Straps that hold a loaded saddle behind the right thigh hang from the top of a pair of stretch trousers, and this part must give them a firm ring to hang from. Its middle lies 17 mm below the hip's axis; the trousers end at that axis. The body there is about 340 mm wide and 220 mm deep, and widens to 370 mm some 93 mm further down. One strap is sewn on at the right side and pulls down with up to 100 N; another, near the spine, pulls with about 5 N. The ring opens at the front by a hook-and-loop pair, 44 by 25 mm and 1 mm thick when shut. Up each side of the trousers runs a zip, 14 mm wide and 1 mm thick; its top lies under the ring, 20 mm below the hip's axis. Five a year.

Elastic would let the loaded side sink, so I use polyester webbing, 1 mm thick and 30 mm wide. Because it hardly stretches, the ring catches on the hips: to slide down it would have to grow from 340 to 370 mm in width. The 100 N is only 100/(30 × 1) = 3.3 MPa in the webbing's section. The closure is the weak place: at 44 mm the same 100 N would shear it with 100/(44 × 25) = 0.09 MPa, and hook-and-loop tape holds about 0.1 MPa when new, and perhaps half of that when worn, so it could open under load. I therefore ask the closure's designer for a pair 90 mm long, and the lap is drawn to suit. That brings the shear down to 100/(90 × 25) = 0.044 MPa, just under the 0.05 MPa of worn tape.

It is one strip, hot-cut so that its ends don't fray, and laid right round the body. At the front the left end laps 94 mm over the right, which covers the 90 mm closure with 2 mm to spare at each end. The two layers stand 1 mm apart there, the thickness of the closed tape. They are drawn straight; when worn they bend with the belly, which falls back by 1 to 2 mm at the lap's ends. At the sides the band crosses the zips, and runs about 1 mm further off the body. It is drawn lying flat on the body, which narrows upward; straight webbing rests there on its lower edge, and its upper edge stands 3 to 8 mm off.

The part in build123d (millimetres):

```python
"""Waistband. Its left end laps over its right, and closes the ring that the suspenders hang from.

z runs up the leg, and the hip's axis lies at z = 925; x = 0 is the middle of the body.
"""

import math
from bisect import bisect
from collections import namedtuple
from build123d import *

LEFT, RIGHT = 1, -1  # the wearer faces -y
LEG_ROWS = [(110, 108, 186, -45, 43, 0, 2.1), (175, 105, 188, -42, 51, 0, 2.1), (240, 97, 192, -42, 60, 0, 2.1),
            (310, 79, 195, -46, 69, 0, 2.1), (375, 73, 196, -49, 75, 0, 2.1), (430, 69, 192, -52, 73, 0, 2.1),
            (480, 62, 183, -59, 68, 0, 2.1), (530, 53, 178, -71, 68, 0, 2.1), (580, 43, 177, -81, 73, 0, 2.1),
            (630, 30, 178, -89, 79, 0, 2.1), (680, 6, 180, -97, 83, 0, 2.1), (750, -38, 185, -108, 88, 0, 2.2),
            (815, -84, 185, -116, 101, 0, 2.2), (870, -126, 178, -118, 109, 0, 2.3), (930, -158, 164, -113, 104, 0, 2.3)]
WAIST_S = 925
FLY_L = 90  # the hook-and-loop closure; at 44, worn tape could open under the suspenders' 100 N
THIN = 1
sind = lambda a: math.sin(math.radians(a))
cosd = lambda a: math.cos(math.radians(a))
X, Y, Z = Vector(1, 0, 0), Vector(0, 1, 0), Vector(0, 0, 1)


def sided(rows, side):
    return rows if side == LEFT else [(r[0], -r[2], -r[1], *r[3:]) for r in rows]


def row_at(rows, s):
    """The row at station s, on a curve that passes through the rows and never overshoots them."""
    k = min(max(bisect([r[0] for r in rows], s) - 1, 0), len(rows) - 2)
    rate = lambda i: [(q - p) / (rows[i + 1][0] - rows[i][0]) for p, q in zip(rows[i], rows[i + 1])]
    slope = lambda i: [2 * p * q / (p + q) if p * q > 0 else 0 for p, q in zip(rate(max(i - 1, 0)), rate(min(i, len(rows) - 2)))]
    h = rows[k + 1][0] - rows[k][0]
    t = (s - rows[k][0]) / h
    return [(1 + 2 * t) * (1 - t) ** 2 * a + t * (1 - t) ** 2 * h * p + t * t * (3 - 2 * t) * b + t * t * (t - 1) * h * q
            for a, b, p, q in zip(rows[k], rows[k + 1], slope(k), slope(k + 1))]


def skin(rows, s, angle, lift=0.0):
    """The point at station s, so many degrees round from the front (90: toward +x), lifted off the form."""
    _, x0, x1, y0, y1, mid, n = row_at(rows, s)
    u, v = sind(angle), -cosd(angle)
    r = (abs(u) ** n + abs(v) ** n) ** (-1 / n)
    point = Vector((x0 + x1) / 2 + (x1 - x0) / 2 * r * u, mid + r * v * (y1 - mid if v > 0 else mid - y0), s)
    return point + facing(rows, s, angle) * lift if lift else point


def facing(rows, s, angle):
    """The outward normal of the form."""
    return (skin(rows, s, angle + 0.5) - skin(rows, s, angle - 0.5)).cross(skin(rows, s + 1, angle) - skin(rows, s - 1, angle)).normalized()


Stop = namedtuple("Stop", "at up width radius axis", defaults=(None, None, None, None))
Rib = namedtuple("Rib", "at across up half flat flat_across")  # a straight line across a strap, in space and in the flat
Fold = namedtuple("Fold", "flat flat_across half angle radius")


def slant(axis, way):
    return axis.dot(way) / axis.cross(way).length


def point(plane, x, y=0, z=0):
    return plane.from_local_coords((x, y, z))


def lying(rows, places, lift, thick):
    """The stops of a strap that touches a form at the places (station, angle, and a lift or width of its own)."""
    places = [(*p, *(lift, None)[len(p) - 2:]) for p in places]
    touch = lambda s, a, up: skin(rows, s, a, up + thick / 2)
    stops = [Stop(touch(*places[0][:3]), facing(rows, *places[0][:2]), places[0][3])]
    for a, b in zip(places, places[1:]):
        middle = [(p + q) / 2 for p, q in zip(a[:3], b[:3])]
        up, chord = facing(rows, *middle[:2]), (touch(*a[:3]) + touch(*b[:3])) / 2
        stops.append(Stop(chord + up * 2 * (touch(*middle) - chord).dot(up), facing(rows, *b[:2]), b[3]))
    return stops + [Stop(touch(*places[-1][:3]), stops[-1].up, places[-1][3])]


def fold_lines(stops, width):
    """Flat webbing only bends, about straight lines: gives that line at each stop, and the way each leg's face looks."""
    legs = [b.at - a.at for a, b in zip(stops, stops[1:])]
    ways, widths = [leg.normalized() for leg in legs], [stop.width or width for stop in stops]
    ups = [(stops[0].up - ways[0] * stops[0].up.dot(ways[0])).normalized()]
    axes = [ups[0].cross(ways[0])]
    for k, stop in enumerate(stops[1:-1], 1):
        before, after, across = ways[k - 1], ways[k], ups[-1].cross(ways[k - 1])
        if stop.axis is None:
            squared = 1 if k + 1 == len(legs) or stops[k + 1].axis else 0.7  # the next fold may lean the same way
            choice = [across * cosd(skew) + before * sind(skew) for skew in range(-78, 79)]
            crowding = lambda axis: widths[k] * max(abs(slant(axis, before) - slant(axes[-1], before)) / legs[k - 1].length, abs(slant(axis, after)) / legs[k].length * squared)
            axis = max(choice, key=lambda axis: abs(after.cross(axis).normalized().dot(stop.up.normalized())) - 0.0007 * crowding(axis) ** 2 - max(crowding(axis) - 1.2, 0))
        else:
            axis = (stop.axis - ups[-1] * stop.axis.dot(ups[-1])).normalized()
        axes.append(axis * math.copysign(1, axis.dot(across)))
        ups.append(after.cross(axes[-1]).normalized())
    return axes + [ups[-1].cross(ways[-1])], ups


def run_of(stops, width, thick, nose=0):
    """Lays webbing along the stops: gives its stretches, each a list of ribs, and its folds."""
    legs = [b.at - a.at for a, b in zip(stops, stops[1:])]
    ways, widths = [leg.normalized() for leg in legs], [stop.width or width for stop in stops]
    axes, ups = fold_lines(stops, width)
    turns = [0, *(math.atan2(-ups[k].dot(axes[k].cross(ups[k - 1])), ups[k].dot(ups[k - 1])) for k in range(1, len(legs))), 0]
    fixed = [nose if k in (0, len(legs)) else stop.radius and stop.radius * abs(math.tan(turns[k] / 2)) for k, stop in enumerate(stops)]

    def room(k, end):
        """How far the fold at one end of leg k may reach along it."""
        free = legs[k].length - max(widths[k: k + 2]) / 2 * abs(slant(axes[k], ways[k]) - slant(axes[k + 1], ways[k])) - 1.3 * thick
        other = 2 * k + 1 - end
        free = free / 2 if fixed[other] is None else free - fixed[other] * math.hypot(1, slant(axes[other], ways[k]))
        return free / math.hypot(1, slant(axes[end], ways[k]))

    last = Rib(stops[0].at, axes[0], ups[0], widths[0] / 2, Vector(), Y)
    stretches, folds = [], []
    for k in range(1, len(stops)):
        in_flat = lambda v: last.flat_across * v.dot(last.across) + last.flat_across.cross(Z) * v.dot(last.across.cross(last.up))
        axis, up, turn = axes[k], ups[k - 1], turns[k]
        if k == len(legs):
            stretches.append([last, Rib(stops[k].at, axis, up, widths[k] / 2, last.flat + in_flat(stops[k].at - last.at), in_flat(axis))])
            break
        back = fixed[k] or min(room(k - 1, k), room(k, k))
        assert back > 0, f"folds cross at stop {k}"
        turn = turn or 1e-7
        radius, ahead, leans = back / abs(math.tan(turn / 2)), axis.cross(up), [slant(axis, way) for way in ways[k - 1: k + 1]]
        sides = [widths[k] + (widths[j] - widths[k]) * back / (stops[j].at - stops[k].at).length for j in (k - 1, k + 1)]
        start = stops[k].at - (ahead + axis * leans[0]) * back
        flat, flat_axis, flat_ahead, ribs = last.flat + in_flat(start - last.at), in_flat(axis), in_flat(ahead), []
        for t in (0, 0.25, 0.5, 0.75, 1):
            drift, lean = back * (leans[0] * (2 * t - t * t) + leans[1] * t * t), leans[0] * (1 - t) + leans[1] * t
            wide = sides[0] * (1 - t) ** 2 + 2 * widths[k] * t * (1 - t) + sides[1] * t * t
            at = start + (ahead * math.sin(abs(turn) * t) + up * math.copysign(1 - math.cos(turn * t), turn)) * radius + axis * drift
            ribs.append(Rib(at, axis, up * math.cos(turn * t) - ahead * math.sin(turn * t), wide / 2 * math.hypot(1, lean),
                            flat + flat_ahead * radius * abs(turn) * t + flat_axis * drift, flat_axis))
        touching = (ribs[0].at - last.at).length < 0.3 * thick
        stretches += [[last, *ribs[1:]]] if touching else [[last, ribs[0]], ribs]
        folds.append(Fold(ribs[2].flat, flat_axis, max(r.half + abs((r.flat - ribs[2].flat).dot(flat_axis)) for r in ribs), math.degrees(turn), radius - thick / 2))
        last = ribs[-1]
    return stretches, folds


def strap(stops, width, thick, holes=(), nose=0):
    """A strap: its section swept from rib to rib, less its holes (plane, width, length) and the corners of its ends."""
    stretches, folds = run_of(stops, width, thick, nose)
    corners = lambda r: [r.at + r.across * r.half * i + r.up * thick / 2 * j for i, j in ((-1, -1), (1, -1), (1, 1), (-1, 1))]
    ends = (stretches[0][0], stretches[-1][-1])
    faces = [Face(Wire.make_polygon(corners(r))) for r in ends]
    for ribs in stretches:
        rails = [Edge.make_spline(list(points), parameters=list(range(len(ribs)))) for points in zip(*map(corners, ribs))]
        faces += [Face.make_surface_from_curves(rails[k - 1], rails[k]) for k in range(4)]
    swept = Solid(Shell(faces))
    cuts = []
    for plane, wide, long in holes:
        with BuildSketch(plane) as hole:
            SlotOverall(long, wide, rotation=90) if long > wide else Circle(wide / 2)
        cuts += hole.faces() if plane == Plane.XY else hole.sketch.faces()
    for rib, way in zip(ends, (1, -1)) if nose else ():
        with BuildSketch(Plane(rib.at, x_dir=rib.across.cross(rib.up) * way, z_dir=rib.up)) as end:
            with Locations((nose / 2 - 1, 0)):
                Rectangle(nose + 2, 2 * rib.half + 12)
            with Locations((2 * nose + 0.2, 0)):
                RectangleRounded(4 * nose, 2 * rib.half + 2, nose + 0.5, mode=Mode.SUBTRACT)
        cuts += end.sketch.faces()
    with BuildPart() as part:
        add(swept, clean=False)
        for face in cuts:
            extrude(face, thick + 1, both=True, mode=Mode.SUBTRACT, clean=False)
    piece = part.part
    piece.layout = (stretches, folds, thick, cuts)
    return piece


RIGHT_LEG = sided(LEG_ROWS, RIGHT)
OVER = THIN + 0.05  # the lift of a strap that crosses another
WAISTBAND_S = WAIST_S - 17
FLY = Plane((0, skin(LEG_ROWS, WAISTBAND_S, 0, 0.6).Y, WAISTBAND_S), x_dir=X, z_dir=facing(LEG_ROWS, WAISTBAND_S, 0))

half = [(WAISTBAND_S, a, 0.1 if a < 60 or 120 < a < 160 else OVER) for a in (20, 42, 66, 90, 114, 136, 156, 176)]
lap = lambda way, z: [Stop(point(FLY, way * x, 0, z), FLY.z_dir) for x in (-FLY_L / 2 - 2, FLY_L / 2 + 14)]
left, right = lying(LEG_ROWS, half, 0, THIN), lying(RIGHT_LEG, [(s, -a, lift) for s, a, lift in half[::-1]], 0, THIN)

result = strap(lap(LEFT, 2.5 * THIN) + left[1:-1] + right[1:-1] + lap(RIGHT, THIN / 2)[::-1], 30, THIN)
```
